A bench pump's base needs one cover for its top and both sides, which a technician can take off while the pump's tower stays standing; 400 are needed a year. With depths taken from the front panel of the pan below and heights from the pan's underside, the pan's side flanges measure 267 mm over their outsides and have M4 nuts 13 mm up at depths of 20 and 437 mm, its end panels stand 457 mm apart outside and rise to 113.2 mm, and the tower is centred 372 mm back, 104 mm wide in the base and 107.6 mm wide and 107 mm deep in its sheet covers, which start 115.3 mm up. A tongue on the pan's rear panel, 107 mm wide with its top 115 mm up, runs forward to a depth of 426 mm and closes the gap behind the tower. A controller of about 3 kg, by estimate, stands on the cover on four rubber feet, 210 mm apart across and 185 mm in depth, and mains wiring lies underneath, so the cover has to be earthed.

Two bends in 1.5 mm DC01 steel close the top and both sides, so the part is laser-cut, folded and painted without any press tool. The inside width matches the pan's 267 mm. The skirts are 119 mm high and reach 4 mm below the pan's underside, which hides its edge.

The opening for the tower is 109 mm wide, 0.7 mm clear of the covers on each side, and it runs out through the rear edge. The top can then be lifted a little and drawn forward. A closed opening would have to be lifted over the whole tower. Arms 80.5 mm wide remain on either side of it.

The four screw holes are 4.8 mm for M4, which leaves 0.4 mm either way for the error of the bends. A 4 mm hole near the front takes a clinched earth stud. Paint in the hole could insulate it, so the stud is pressed into the bare sheet and its thread masked before painting. The painted sheet then has a sure connection to the earth lead.

CAD program (OpenSCAD, mm):

```openscad
// Case top. y = 0 is its front edge, 4 mm ahead of the pan's front panel;
// z = 0 is the skirts' lower edge, 4 mm below the pan's underside.
// SKIRT_Z, BASE_TOP and the heights in CASE_SCREWS count from the bench, 20 mm below that underside.

$fn = 96;

CLEAR_4 = 4.5;
WIDTH = 270;
DEPTH = 465;
SHEET = 1.5;
SKIRT_Z = 16;
BASE_TOP = 135;
CASE_SCREWS = [[24, 33], [441, 33]];
TOP_BOND_AT = [100, 25];
AXIS_Y = 376;
BLOCK_W = 81;
PLATE_T = 11.5;
TOWER = BLOCK_W + 2 * PLATE_T + 2 * SHEET;
eps = 0.01;

// An upright rectangle from y = bottom to y = height, with its top corners rounded.
module arch(width, height, radius, bottom = 0) {
    hull() {
        translate([-width / 2, bottom])
            square([width, height - radius - bottom]);
        for (side = [-1, 1])
            translate([side * (width / 2 - radius), height - radius])
                circle(radius);
    }
}

// The section of the bent sheet, with an inside radius of one sheet thickness.
module hood_section(height) {
    difference() {
        arch(WIDTH, height, 2 * SHEET);
        arch(WIDTH - 2 * SHEET, height - SHEET, SHEET, -1);
    }
}

module rounded_rectangle(size, radius) {
    offset(r = radius)
        translate([radius, radius])
            square([size[0] - 2 * radius, size[1] - 2 * radius]);
}

difference() {
    translate([0, DEPTH, 0])
        rotate([90, 0, 0])
            linear_extrude(DEPTH)
                hood_section(BASE_TOP - SKIRT_Z);

    // open to the rear, so that the top slides off forward
    translate([-(TOWER + 2) / 2, AXIS_Y - TOWER / 2 - 0.5, 0])
        linear_extrude(BASE_TOP)
            rounded_rectangle([TOWER + 2, DEPTH], 2);

    for (p = CASE_SCREWS)
        translate([0, p[0], p[1] - SKIRT_Z])
            rotate([0, 90, 0])
                cylinder(d = CLEAR_4 + 0.3, h = WIDTH + 2 * eps, center = true);

    translate(TOP_BOND_AT)
        cylinder(d = 4, h = BASE_TOP);
}
```
